- Part of a running robot's hip: turns about a fore-aft roll axis (±45°) and carries the drive of the vertical yaw axis.
- Datum: where the two axes cross; x ahead, z up.
- Rear: roll drive's flange, 78 mm across, face at x = −67. The part sits 2 mm over it. Eight M6 threads and one 6 mm dowel on a 60 mm circle.
- Front: a steel pin with a 20 mm shank, 9 mm long, shoulder at x = 57. It runs in a fixed bearing centred at x = 66.
- Yaw drive: 92 mm body standing on a face at z = −38, output downward. Pilot 76 mm; twelve M3 screws from below on an 86 mm circle; one 3 mm dowel.
- Room: x from −70 to 58. A turning bracket starts at z = −46.
- Loads: 349 N m about roll, 250 N m about the lateral axis, 1.85 kN upward; about 2.7 kN at the front pin.
- 40 a year.

Two supports on one axis must line up, with a drive standing between them, so I make a tub in one piece rather than bolt up a frame. It is milled from 7075 billet.

The rear wall is an 84 mm disc, 12 mm thick, with a 2 mm recess that centres it on the roll flange and 10 mm under the M6 heads. The front wall is 10 mm thick and holds the pin in a 19.97 mm press bore. A 30 mm hole through the rear wall lets both seats be cut in line.

The floor is 7 mm thick, with the M3 heads sunk into it, and ends 1 mm above the turning bracket. The 4 mm side walls leave 1 mm beside the yaw drive and have two 20 mm square windows each.

The roll screws are driven from the front before the yaw drive goes in. Six of them lie behind the front wall, so it has six 8.5 mm holes for the key; the top two are reached over its edge.

The model, in FreeCAD:

```python
"""Hip cradle. Turns with the roll drive's output, and carries the yaw drive on its floor."""

import math
import FreeCAD as App
import Part
from FreeCAD import Vector

CLEARANCE = {3: 3.4, 6: 6.6}
CAP_HEAD = {3: 5.5}  # ISO 4762
REAMED_PRESS = 0.03
SLIP = 0.05
LEAD_IN = 0.5
RECESS = 2  # a link sits this deep over a drive's output flange
BALL_BEARINGS = {"6004": (20, 42, 12)}

LARGE = dict(plate=10, flange=78, output=(8, 6, 60), dowel=6)
MEDIUM = dict(od=92, plate=7, pilot=76, mount=(12, 3, 86), pin=3)
X, Y, Z = Vector(1, 0, 0), Vector(0, 1, 0), Vector(0, 0, 1)


def polar(r, angle):
    return r * math.cos(math.radians(angle)), r * math.sin(math.radians(angle))


def rounded(*corners, r=0.0):
    """A polygon with round corners; a corner may give its own radius as a third number."""
    bends = []
    for before, here, after in zip(corners[-1:] + corners[:-1], corners, corners[1:] + corners[:1]):
        p, radius = Vector(here[0], here[1], 0), here[2] if len(here) > 2 else r
        if not radius:
            bends.append((p, None, p))
            continue
        a = (Vector(before[0], before[1], 0) - p).normalize()
        b = (Vector(after[0], after[1], 0) - p).normalize()
        reach = radius / a.cross(b).Length
        centre = p + (a + b) * reach
        tangent = reach * (1 + a.dot(b))
        middle = centre + (p - centre).normalize() * radius
        bends.append((p + a * tangent, middle, p + b * tangent))
    edges = []
    for (start, middle, end), (following, _, _) in zip(bends, bends[1:] + bends[:1]):
        if middle is not None:
            edges.append(Part.Arc(start, middle, end).toShape())
        edges.append(Part.LineSegment(end, following).toShape())
    return Part.Face(Part.Wire(edges))


def upright(face, z0, z1):
    """Extrudes a plan (x, y)."""
    return face.translated(Z * z0).extrude(Z * (z1 - z0))


def across(face, y0, y1):
    """Extrudes a side view (x, z)."""
    return face.rotated(Vector(0, 0, 0), X, 90).translated(Y * y0).extrude(Y * (y1 - y0))


def bored(places, into, d, depth):
    return [Part.makeCylinder(d / 2, depth, place, into) for place in places]


def seat(place, into, d, depth):
    """A bore with a lead-in."""
    return bored([place], into, d, depth) + [Part.makeCone(d / 2 + LEAD_IN, d / 2, LEAD_IN, place, into)]


def mount_seat(d, face):
    """What a plate needs to carry a drive under it: the pilot bore, the counterbored screw holes and the dowel hole."""
    count, m, pcd = d["mount"]
    bottom, sunk = face - d["plate"], m + 0.4
    screws = [Vector(*polar(pcd / 2, 180 / count + 360 * k / count), bottom) for k in range(count)]
    return (seat(Vector(0, 0, face), -Z, d["pilot"] + SLIP, d["plate"])
            + bored([p + Z * sunk for p in screws], Z, CLEARANCE[m], d["plate"] - sunk)
            + bored(screws, Z, CAP_HEAD[m] + 0.6, sunk)
            + bored([Vector(pcd / 2, 0, bottom)], Z, d["pin"] + 0.03, d["plate"]))


def output_screws(d, x):
    count, _, pcd = d["output"]
    places = [polar(pcd / 2, 180 / count + 360 * k / count) for k in range(count)]
    return [Vector(x, y, z) for y, z in places]


def output_seat(d, rear, grip):
    """What a link needs to sit on a drive's output: the pilot recess, the screw holes and the dowel hole."""
    _, m, pcd = d["output"]
    x = rear + RECESS
    return (seat(Vector(rear, 0, 0), X, d["flange"] + SLIP, RECESS)
            + bored(output_screws(d, x), X, CLEARANCE[m], grip)
            + bored([Vector(x, 0, pcd / 2)], X, d["dowel"] + 0.03, grip))


REAR_PLATE_X = (-80, -70)
YAW_FACE = -38  # mounting face of the yaw drive
CRADLE_HALF, CRADLE_TOP, CRADLE_FRONT = MEDIUM["od"] / 2 + 5, 18, 57
PIVOT_BEARING = "6004"
PIVOT_D, PIVOT_OD, PIVOT_T = BALL_BEARINGS[PIVOT_BEARING]
CRADLE_REAR = REAR_PLATE_X[0] + LARGE["plate"] + 1
CRADLE_GRIP = 10
TRUNNION_SEAT = 10

wall, floor, inside = CRADLE_REAR + RECESS + CRADLE_GRIP, YAW_FACE - MEDIUM["plate"], MEDIUM["od"] / 2 + 1

body = upright(rounded((wall, -42, 0), (-30, -CRADLE_HALF, 20), (CRADLE_FRONT, -CRADLE_HALF, 16), (CRADLE_FRONT, CRADLE_HALF, 16), (-30, CRADLE_HALF, 20), (wall, 42, 0)), floor, CRADLE_TOP)
pocket = upright(rounded((wall, -38), (-30, -inside, 20), (CRADLE_FRONT - TRUNNION_SEAT, -inside, 12), (CRADLE_FRONT - TRUNNION_SEAT, inside, 12), (-30, inside, 20), (wall, 38), r=7.5), YAW_FACE, CRADLE_TOP)
rear_disc = Part.makeCylinder(42, wall - CRADLE_REAR, Vector(CRADLE_REAR, 0, 0), X)
cradle = body.fuse(rear_disc).cut(pocket)

cutters = []
for x in (-22, 8):
    window = rounded((x, -26), (x + 20, -26), (x + 20, -6), (x, -6), r=4)
    cutters.append(across(window, -CRADLE_HALF, CRADLE_HALF))
cutters += mount_seat(MEDIUM, YAW_FACE)
cutters += output_seat(LARGE, CRADLE_REAR, CRADLE_GRIP)
cutters += seat(Vector(CRADLE_FRONT, 0, 0), -X, PIVOT_D - REAMED_PRESS, TRUNNION_SEAT)
cutters += bored([Vector(CRADLE_REAR, 0, 0)], X, 30, wall - CRADLE_REAR)  # lets both seats be cut in line
cutters += bored([p for p in output_screws(LARGE, CRADLE_FRONT) if p.z < CRADLE_TOP - 4], -X, 8.5, TRUNNION_SEAT + 1)  # for the driver

for cutter in cutters:
    cradle = cradle.cut(cutter)

result = cradle.removeSplitter()
Part.show(result)
```
